In each hull of a twin-screw model-size boat, a 2 mm propeller shaft turning at 4,000 rpm passes from the dry motor room into fresh water, and this part carries its two bearings and keeps the water out; 10 are needed a year. Measured aft from its own front end, it is held in a 6.03 mm bore over the first 8 mm by an aluminium motor mount, is sealed in the hull by an O-ring of 6 mm bore at 8 to 10.7 mm, and lies in open water from about 17 mm on. Each end takes a bush 3.97 mm across and 6 mm long with a 1.5 mm flange, the front one with a 1.2 mm O-ring behind it, and the aft flange must end at 96.5 mm; the part must also lead 2.6 W of motor heat into the water.

Heat decides the material. From the mount to the water are about 9 mm of tube with 21 mm² of section; in brass (115 W/mK), 2.6 W cost about 10 K on the way. A plastic tube would hold the heat in the motor room.

Stock tube of 6 x 3 mm fits the mount and the O-ring as it comes, so it only needs facing to 95 mm and a seat in each end. The 3 mm bore leaves 0.5 mm round the shaft for a packing of grease.

Each seat is reamed to 4 mm, 7.5 mm deep. That takes the 6 mm bush and, at the front, the 1.2 mm O-ring, which is squeezed by a sixth between seat and shaft. A full 1 mm of wall remains. Both ends are alike, so the tube can't be fitted the wrong way round. The outer edges are chamfered 0.3 mm, to slide through the hull's O-ring without cutting it.

The part in FreeCAD (millimetres):

```python
"""Stern tube. Here z runs aft from its front end; UP and DOWN below are named for the boat's axes."""

import FreeCAD as App
import Part
from FreeCAD import Vector

UP = Vector(0, 0, 1)
DOWN = Vector(0, 0, -1)
TUBE_L = 95
TUBE_D = 6
TUBE_BORE = 3
SEAT_D = 4
SEAT_L = 7.5
SEAT_DRILL = 3.8

tube = Part.makeCylinder(TUBE_D / 2, TUBE_L)
tube = tube.cut(Part.makeCylinder(TUBE_BORE / 2, TUBE_L))
rims = [
    e for e in tube.Edges
    if isinstance(e.Curve, Part.Circle) and abs(e.Curve.Radius - TUBE_D / 2) < 1e-6
]
tube = tube.makeChamfer(0.3, rims)

for end, inward in ((Vector(0, 0, TUBE_L), DOWN), (Vector(0, 0, 0), UP)):
    tube = tube.cut(Part.makeCylinder(SEAT_D / 2, SEAT_L, end, inward))
    tube = tube.cut(Part.makeCone(SEAT_D / 2 + 0.2, SEAT_D / 2, 0.2, end, inward))
    tube = tube.cut(Part.makeCylinder(SEAT_DRILL / 2, SEAT_L + 1, end, inward))

result = tube
Part.show(result)
```
